- The wet cloth of a robot's rotary mop; the customer peels it off and washes it.
- It turns at 180 rpm under a disc 104 mm in diameter, pressed on the floor with 3 N. The drive gives 0.15 N m.
- The disc holds it by a ring of hook tape, 102 outside and 80 inside, and centres it on a collar 27.6 mm in diameter that stands 2.5 mm below the disc. The tape is 1 mm thick.
- Water reaches it from above through openings between radius 22 and 38.
- A second mop turns beside it, axes 122 mm apart. The surrounding skirt has a bore of 124 mm.
- 100,000 a year with the robots, plus spares.

Width wiped is what counts, so the pad is as large as its neighbours allow: 120 mm. That leaves 2 mm to the other pad and 2 mm to the skirt. Its edge overhangs the disc by 8 mm.

The torque holds. The mean friction radius of a 120 x 28 mm ring is 42 mm, so 3 N at a friction coefficient of 1 needs 0.13 N m.

The 28 mm hole slips over the collar with 0.2 mm a side, which centres the pad each time it goes back on. The microfibre felt is 4 mm thick. This is 1.5 mm more than the collar and the tape adds another 1 mm, so the collar stays off the floor. Felt soaks up water, clings to the hooks and needs no hem, so a steel-rule die cuts it straight from the web.

The part in FreeCAD (millimetres):

```python
"""Mop pad, about its axis. It is drawn lifted, with its underside 9 above the floor."""

import FreeCAD as App
import Part
from FreeCAD import Vector

GROUND_Z = -2.5  # the floor; heights count from a datum on the robot's body, 2.5 above it
PAD_D = 120.0
PAD_Z = (GROUND_Z + 9, GROUND_Z + 13)
PAD_HOLE = 28.0

base = Vector(0, 0, PAD_Z[0])
height = PAD_Z[1] - PAD_Z[0]

mop = Part.makeCylinder(PAD_D / 2, height, base)
mop = mop.cut(Part.makeCylinder(PAD_HOLE / 2, height, base))

result = mop
Part.show(result)
```
